- Holds a connector plate above the stern hoop of an underwater vehicle.
- The hoop's top is flat, 22 mm wide, with M4 threads at x ±64 and ±78 mm from the middle, 9 mm from its front edge.
- Plate: 3 mm phenolic laminate, parallel to the hoop, with 4.5 mm holes.
- Between the inner threads a towing eye 7.5 mm thick is bolted to the hoop, and the plate must pass over it without touching.
- Each screw clamps with up to 2 kN.
- Salt water.
- Four a vehicle, so 160 a year.

The towing eye sets the height: 8 mm lets the plate clear its 7.5 mm by 0.5 mm. Neighbouring screws are 14 mm apart, so a 9 mm diameter leaves 5 mm between spacers and stays on the hoop.

The bore is 4.5 mm, free on the M4 screw. One end has a 0.4 mm chamfer, which leaves a ring of 37 mm² at the plate; 2 kN on it is 54 MPa, acceptable in compression for both pieces.

Aluminium 6061 is light, and turning leaves both faces square to the bore. It is drilled and parted from bar, then tumbled and anodised.

The part in CadQuery (millimetres):

```python
"""Stern spacer."""

import cadquery as cq

STERN_TOP = 76
SPACER_D = 9
STERN_PLATE_Z = 84
CLEAR = {2.5: 2.9, 3: 3.4, 4: 4.5, 5: 5.5, 6: 6.6}

result = (
    cq.Workplane("XY")
    .circle(SPACER_D / 2)
    .circle(CLEAR[4] / 2)
    .extrude(STERN_PLATE_Z - STERN_TOP)
    .faces(">Z")
    .edges("%CIRCLE")
    .edges(cq.selectors.RadiusNthSelector(-1))
    .chamfer(0.4)
)
```
